A printer's bed hangs forward from two flanged ball bushings, each screwed from below to a 3 mm aluminium carrier. The sheet is too thin to hold the threads, so each bushing needs a part on top of it to take its four M4 screws, which lie on a 29 mm circle and stand 5.1 mm proud of the sheet. The bushing's 19 mm body passes through the middle. The overhang puts about 1.8 N m on each bushing. A moving cable runs past 20 mm from the bushing's axis. 240 a year.

Four loose nuts would hold the screws, but each would press on its own small spot of 3 mm sheet. One tapped plate spreads the load and is easier to fit from above.

Across the screws' 20.5 mm spacing, 1.8 N m makes 88 N on a pair, or 44 N a screw. That is little for M4 in 5 mm of 6061, about seven turns of thread, and 5 mm also uses the full length of screw that comes through.

The plate is 36 mm square with 4 mm corners, which keeps it 2 mm clear of the cable. The centre hole is 19.3 mm, so that the bushing is located by its flange and screws and not by this plate. It is laser-cut, then tapped in a jig. With the same pattern on all four sides it can't be fitted the wrong way round.

The model, in CadQuery:

```python
"""Backing plate. Takes a bushing's four screws, and spreads the bed's overhang into the carrier"""

import math
import cadquery as cq

SIDES = (-1, 1)
Z_ROD_D = 10
Z_BUSH = (Z_ROD_D, 19, 55)
Z_FLANGE_PCD = 29
BACKING_W, BACKING_T = 36, 5

FLANGE_HOLES = [(s * Z_FLANGE_PCD / math.sqrt(8), e * Z_FLANGE_PCD / math.sqrt(8)) for s in SIDES for e in SIDES]

result = (
    cq.Workplane("XY")
    .box(BACKING_W, BACKING_W, BACKING_T, centered=(True, True, False))
    .edges("|Z")
    .fillet(4)
    .faces(">Z")
    .workplane(origin=(0, 0, BACKING_T))
    .hole(Z_BUSH[1] + 0.3)
    .pushPoints(FLANGE_HOLES)
    .hole(4)
)
```
